Each side pod of our toy hangs on two swinging links, and we need the piece that ties their ends to the pod. Take the datum midway between the two link pins, directly under the pod's roof; y runs outward, depths run down.

The pins are steel, 2 x 15 mm, upright, at x ±8.5, y 0. The link eyes are 5.4 mm across and fill depths 5.7 to 13.2. The links come from the inner side and swing from 18 to 70 degrees off the x axis. The pod's side wall is at y 6.9. It offers two bosses for 2.3 x 8 mm self-tapping screws, faces at y 2.2, at x ±16 and depth 2.8, with pilot holes 5.1 mm deep. Below a depth of 6 keep within x ±14.8, and go no deeper than 15.3.

A link yields at about 42 N up or down at its eye. The bracket should outlast it, so take 45 N. One piece should serve both sides of the toy: 400,000 a year.

Symmetry about the middle lets the same moulding serve the other pod after half a turn, so one tool makes all 400,000. It is an ABS block, 23.8 mm long and 15 mm high like its pins, with a channel open toward the hull. The channel is 7.7 mm high, which leaves the eyes 0.1 mm at each end, and its back is 3.2 mm behind the pins, so the eyes can turn.

The lower jaw is the thin one, at 1.75 mm. With 45 N at an eye, 3.2 mm from the jaw's root and spread over half the length, it sees 6 x 45 x 3.2 / (11.9 x 1.75²) = 24 MPa. The pins press into 1.97 mm bores in both jaws and tie them together.

The upper jaw is 5.5 mm deep and runs on into two screw ears. Pockets between ribs keep the thick parts from sinking. The back and top lie 0.05 mm from side wall and roof, so a pod that is pressed down or inward bears on them rather than on its screws. Pushed up, it leaves the top and hangs on the two screws, at 45 N each when both eyes are loaded.

The part in CadQuery (millimetres):

```python
"""Pod bracket: a channel for the two link eyes. Drawn in its place on the toy's left: x from its middle, outward is -y, z is up; the brief's datum lies at y -38.24, z 43.2. Its back bears on the side wall and its top on the roof, and its upper jaw runs on into two screw ears."""

import math
import cadquery as cq

WALL = 1.8
THIN, SEAT = 1.5, 1.4  # inner walls and webs; from POD_SEAT, where the draft turns, out to the ears' faces on the bosses
DRAFT = 1
RIB_DRAFT = 0.6
LEAD_IN = 0.3
CLEAR_D = 2.6
SHELL_PRESS_D = 1.97
LINK_PIN_L = 15
HALF_WIDTH = 46.5
SKIRT_WALL = 1.4
POD_TOP = 45
LINK_L = 38
LINK_ANGLE = 18
LINK_END_LOW = 30
LINK_END_TOP = 37.5
LINK_FLOAT = 0.1
FRONT_PIVOT, LINK_PITCH = (32, 26.5), 17
BRACKET_SCREW = 16
BRACKET_SCREW_Z = 40.4
POD_SEAT = 39


def polar(at, r, angle):
    return at[0] + r * math.cos(math.radians(angle)), at[1] + r * math.sin(math.radians(angle))


FRONT_WRIST = polar(FRONT_PIVOT, LINK_L, LINK_ANGLE)


def block(u0, u1, v0, v1, h0, h1, draft=DRAFT):
    """A rectangle in x and z, h0 outward from the toy's middle, extruded to h1; it narrows by the draft on the way."""
    return (
        cq.Workplane("XZ", origin=(0, -h0, 0))
        .center((u0 + u1) / 2, (v0 + v1) / 2)
        .rect(u1 - u0, v1 - v0)
        .extrude(h1 - h0, taper=draft)
    )


BRACKET_TOP, BRACKET_EAR_IN = POD_TOP - WALL - 0.05, 37
BRACKET_LOW, BRACKET_HALF, BRACKET_JAW, BRACKET_THROAT = BRACKET_TOP - LINK_PIN_L, LINK_PITCH / 2 + 3.4, LINK_END_TOP + LINK_FLOAT, 41.4


def bracket_pin_hole():
    r, mouth = SHELL_PRESS_D / 2, SHELL_PRESS_D / 2 + LEAD_IN + 0.1
    section = [(0, BRACKET_LOW - 9), (mouth, BRACKET_LOW - 9), (mouth, BRACKET_LOW - 0.1), (r, BRACKET_LOW + LEAD_IN), (r, BRACKET_TOP + 1), (0, BRACKET_TOP + 1)]
    return (
        cq.Workplane("XZ", origin=(0, -FRONT_WRIST[1], 0))
        .polyline(section)
        .close()
        .revolve(360, (0, 0, 0), (0, 1, 0))
    )


half, inner, back, jaw = BRACKET_HALF, FRONT_WRIST[1] - 2.8, HALF_WIDTH - SKIRT_WALL - 0.05, BRACKET_JAW
ear_end = BRACKET_SCREW + 2.9

bracket = block(-half, half, BRACKET_LOW, BRACKET_TOP, POD_SEAT, inner, RIB_DRAFT)
bracket = bracket.union(block(-half, half, BRACKET_LOW, BRACKET_TOP, POD_SEAT, back, RIB_DRAFT))
for end in (BRACKET_EAR_IN, POD_SEAT + SEAT):
    bracket = bracket.union(block(-ear_end, ear_end, jaw + 0.1, BRACKET_TOP, POD_SEAT, end, RIB_DRAFT))

# the channel is widest at its mouth and narrows to its size at the throat
flare = (BRACKET_THROAT - (inner - 1)) * math.tan(math.radians(RIB_DRAFT))
bracket = bracket.cut(
    block(-half - 1 - flare, half + 1 + flare, LINK_END_LOW - LINK_FLOAT - flare, jaw + flare, inner - 1, BRACKET_THROAT, RIB_DRAFT)
)

# pockets between ribs keep the walls even
bracket = bracket.cut(block(-5.6, 5.6, jaw + THIN, BRACKET_TOP - THIN, inner - 0.1, BRACKET_THROAT))
for u0, u1 in ((THIN - half, -4.2), (-2.8, 2.8), (4.2, half - THIN)):
    bracket = bracket.cut(block(u0, u1, BRACKET_LOW + THIN, BRACKET_TOP - THIN, back + 0.1, 43))

screw_holes = (
    cq.Workplane("XZ", origin=(0, -36, 0))
    .pushPoints([(-BRACKET_SCREW, BRACKET_SCREW_Z), (BRACKET_SCREW, BRACKET_SCREW_Z)])
    .circle(CLEAR_D / 2)
    .extrude(6)
)
bracket = bracket.cut(screw_holes)
for s in (-1, 1):
    bracket = bracket.cut(bracket_pin_hole().translate((s * LINK_PITCH / 2, 0, 0)))

result = bracket
```
